An air piston holds a robot crash joint shut: 4,500 N at 5 bar, then no force once it has lifted 0.5 mm. Heights count from the hard, flat ring face it can seal on, which spans 102 to 115 mm diameter.

- Chamber: 115 mm bore, roof at +21.5 mm; travel 8 mm.
- Below the face: a 102 mm cup, floor at −7 mm.
- In the cup an 80 mm disc, top at +2.3 mm, tilts 7° about −5.6 mm.
- Guide pin: 16 mm shank, 7.55 mm long, above a 22 mm shoulder at +5.45 mm. It takes the thrust.
- Three return springs, 12 mm across, press from the roof, 18.5 mm long when latched; 36 N in all must lift the moving parts.
- A switch 8 mm wide, face at −6.88 mm from radius 42 mm outward, needs a metal target 0.33 mm above it. Its range is 0.4 mm on aluminium.

400 a year.

To go slack, the piston seals on the face and not on the bore. A 2.5 mm O-ring sits in a half-round seat on a 109 mm circle: 9,331 mm² × 0.5 = 4,670 N. It is squeezed 0.3 mm, so it opens soon after lift-off. The 113 mm crown then leaves 358 mm² round itself for the air, and the 100 mm skirt 317 mm².

Light 7075-T6 suits the weak springs. Skirt, seal seat and pin seat are turned in one chucking.

The skirt, 84 by 100 mm, ends 0.33 mm above the switch and is 8 mm thick, as wide as its target needs. The underside is hollowed for the tilting disc, which leaves a 5.55 mm crown. Taken as a cantilever from the 44 mm hub, it sees at most about 100 MPa. The hub, 7.55 mm thick, bends over the edge of the pin's 22 mm shoulder and sees more: by the same sum at most about 180 MPa, against a yield of some 500 MPa.

Spring pockets, 12.5 mm wide and 10 mm deep, lie in the solid rim.

The part in OpenSCAD (millimetres):

```openscad
// Piston, from the end of its skirt upward: z = 0 lies 6.55 mm below the ring face.
//
// Heights that end in _Z count from a plane 53 mm below that face.

$fn = 192;

STROKE = 8;
PIVOT_Z = 47.4;  // centre of the disc's tilt
EDGE = 0.3;
CHAMFER = 0.5;
SEAM_Z = 57;
CAVITY_DEPTH = 9;
BORE_D = 115;  // the chamber; nothing slides on its wall
BORE_DEPTH = 17.5;
RING_CLAMP = 0.04;  // the ring is clamped in place by this much
SPIGOT_L = 4 + RING_CLAMP;
BALL_RISE = 1.4;  // of the centre of tilt over the cup's floor
TRACK_Z = PIVOT_Z - BALL_RISE;
RING_Z = SEAM_Z - CAVITY_DEPTH;
FLANGE_T = CAVITY_DEPTH - SPIGOT_L + RING_CLAMP;
CUP_D = 102;
LAND_Z = RING_Z + FLANGE_T;
SKIRT_GAP = 0.45;
PISTON_Z = TRACK_Z + SKIRT_GAP;
PISTON_H = SEAM_Z + BORE_DEPTH - STROKE - 0.5 - PISTON_Z;
PISTON_D = BORE_D - 2;  // the air leaves round both by gaps of over 300 mm2
SKIRT_D = CUP_D - 2;
SKIRT_BORE = 84;
PISTON_HUB_D = 44;
PISTON_HUB_H = 12;
CROWN_H = 14;
CROWN_FILLET = 2;
O_RING_BORE = 106;  // NBR, 60 Shore A; it opens the chamber at 0.3 to 0.4 mm of lift
O_RING_CORD = 2.5;
O_RING_SQUEEZE = 0.3;
SEAL_SEAT_D = O_RING_BORE + 0.5;  // half-round, with a lip under the O-ring, which is bonded in
LIP_H = LAND_Z + O_RING_SQUEEZE - PISTON_Z;
SEAL_H = LAND_Z + O_RING_CORD / 2 - O_RING_SQUEEZE - PISTON_Z;
SHANK_D = 16;
SPRING_D = 12;
SPRING_L = 18.5;
SPRINGS = 3;
SPRING_POCKET_D = SPRING_D + 0.5;
SPRING_CIRCLE_D = (SKIRT_BORE + PISTON_D) / 2;  // in the middle of the piston's solid rim
SPRING_Z = SEAM_Z + BORE_DEPTH - SPRING_L;

eps = 0.01;

// A flat-bottomed hole down from z = 0, with a chamfered mouth.
module hole_cutter(diameter, depth, mouth = EDGE) {
    translate([0, 0, -depth])
        cylinder(d = diameter, h = depth + eps);
    translate([0, 0, -mouth])
        cylinder(r1 = diameter / 2, r2 = diameter / 2 + mouth + eps, h = mouth + eps);
}

module piston_section() {
    polygon([
        [SHANK_D / 2, PISTON_HUB_H + CHAMFER],
        [SHANK_D / 2 + CHAMFER, PISTON_HUB_H],
        [SKIRT_BORE / 2, PISTON_HUB_H],
        [SKIRT_BORE / 2, 0],
        [SKIRT_D / 2 - EDGE, 0],
        [SKIRT_D / 2, EDGE],
        [SKIRT_D / 2, LIP_H],
        [(SEAL_SEAT_D + O_RING_CORD) / 2, LIP_H],
        [(SEAL_SEAT_D + O_RING_CORD) / 2, SEAL_H + O_RING_CORD / 2],
        [PISTON_D / 2, SEAL_H + O_RING_CORD / 2],
        [PISTON_D / 2, PISTON_H - EDGE],
        [PISTON_D / 2 - EDGE, PISTON_H],
        [SHANK_D / 2, PISTON_H],
    ]);
}

module piston() {
    difference() {
        rotate_extrude()
            difference() {
                piston_section();
                translate([(SEAL_SEAT_D + O_RING_CORD) / 2, SEAL_H])
                    circle(d = O_RING_CORD);
                // room for the stem's disc as it tilts
                translate([PISTON_HUB_D / 2, 0])
                    offset(r = CROWN_FILLET)
                        offset(delta = -CROWN_FILLET)
                            square([(SKIRT_BORE - PISTON_HUB_D) / 2, CROWN_H]);
            }
        for (k = [0 : SPRINGS - 1])
            rotate([0, 0, k * 360 / SPRINGS])
                translate([SPRING_CIRCLE_D / 2, 0, PISTON_H])
                    hole_cutter(SPRING_POCKET_D, PISTON_Z + PISTON_H - SPRING_Z);
    }
}

piston();
```
